This is one of two equal lever arms of a foot pump; 400,000 a year.

Datum: hinge axis (0, 0), x toward the pedal, z up, lever folded, in mm.
- Hinge pin, 6 diameter, at (0, 0).
- Barrel pin, 4.7, at (61.5, 46.3).
- Pedal plate, steel, 47 long: its underside is centred on (201.6, 48.5) and falls 7 degrees forward. The pedal above it is 54 long.
- A spring wire presses up on the underside, 58 from the hinge.
- A latch hooks over the top edge at (147, 62).
- The downstroke must end within 3 degrees below this position, on a fixed pin of 10.5 diameter at (182.8, 26.8).

The lever swings up by 58 degrees, and the floor lies 7.5 below the hinge. Sideways there are 3.9 between the barrel's sleeve and the rail. The worst tread puts 260 N on each arm, 138 beyond the barrel pin. It is used outdoors.

Bending at the barrel pin governs: 260 N × 138 mm = 36 N m. I take 3 mm S355 strip, which leaves 0.9 mm of the side room for play and paint. The arm is pierced, blanked and powder coated.

It climbs steeply from the hinge, bends over a crown and runs on at the plate's slope of 7 degrees. It is 18 mm deep along the front. Round the crown the underside has a flatter curve than the top, which deepens the arm to about 20 mm at the pin. With the 5.1 mm hole that leaves 190 mm³, so 189 MPa against a yield of 355.

The top edge is cut down under the pedal, so that the plate can be welded on and the pedal clears the step by 1 mm. The straight underside lands on the fixed pin 2.3 degrees below the folded position. The tail behind the hinge is short and slanted, because it turns toward the floor when the lever rises.

The model, in CadQuery:

```python
"""Arm, with the lever folded. The origin lies on the floor, 7.5 below the hinge axis, and x runs away from the pedal."""

import cadquery as cq
from math import cos, radians, sin, tan


def at(start, rise, along, across=0):
    """The (x, z) that lies along a line which rises toward the pedal, and across above that line."""
    a = radians(rise)
    return start[0] - along * cos(a) + across * sin(a), start[1] + along * sin(a) + across * cos(a)


def outline(corners):
    """A closed outline through rounded corners (u, v, radius)."""
    path = cq.Workplane("XZ")
    for i, (u, v, r) in enumerate(corners):
        corner = cq.Vector(u, v)
        back = (cq.Vector(*corners[i - 1][:2]) - corner).normalized()
        ahead = (cq.Vector(*corners[(i + 1) % len(corners)][:2]) - corner).normalized()
        half = back.getAngle(ahead) / 2
        start = corner + back * (r / tan(half))
        middle = corner + (back + ahead).normalized() * (r / sin(half) - r)
        end = corner + ahead * (r / tan(half))
        path = path.lineTo(start.x, start.y) if i else path.moveTo(start.x, start.y)
        path = path.threePointArc((middle.x, middle.y), (end.x, end.y))
    return path.close()


ARM_T = 3
RAIL_W = 15
HINGE = (0, RAIL_W / 2)
PIN_D = 6
PLAY = 0.4
ARM_W, ARM_RISE, ARM_L, ARM_FALL, ARM_EYE = 18, 41, 94.5, 7, 6.5
TAIL_SLANT = 1.3  # keeps the arm's tail off the floor when the lever is up
ARM_R_TOP, ARM_R_UNDER = 121, 130  # the flatter underside deepens the arm at the barrel pin
CROWN = at(HINGE, ARM_RISE, ARM_L)
PIVOT = at(HINGE, 37, 77)
PIVOT_D = 4.7
PEDAL_AT = 131
PEDAL_L = 54
SEAT = 2.5
PLATE_L = 47
SEAT_START, SEAT_END = PEDAL_AT - PEDAL_L / 2 - 1, PEDAL_AT + PLATE_L / 2
ARM_HOLES = [(HINGE, PIN_D + PLAY), (PIVOT, PIVOT_D + PLAY)]
ARM_MITRE = ARM_W / 2 * tan(radians(ARM_RISE + ARM_FALL) / 2)
ARM = [(*at(HINGE, ARM_RISE, -ARM_EYE - TAIL_SLANT / 2, -ARM_EYE), ARM_EYE), (*at(HINGE, ARM_RISE, TAIL_SLANT - ARM_EYE, ARM_W / 2 + 1), 2.5)] + [
    (*at(CROWN, -ARM_FALL, along, across), r) for along, across, r in (
        (-ARM_MITRE, ARM_W / 2, ARM_R_TOP), (SEAT_START, ARM_W / 2, 1.5), (SEAT_START, SEAT, 1.5), (SEAT_END, SEAT, 1.5),
        (SEAT_END, -2, 1.5), (PEDAL_AT - 10, -ARM_W / 2, 10), (ARM_MITRE, -ARM_W / 2, ARM_R_UNDER))]

arm = outline(ARM)
for centre, d in ARM_HOLES:
    arm = arm.moveTo(*centre).circle(d / 2)
arm = arm.extrude(ARM_T / 2, both=True)

result = arm
```
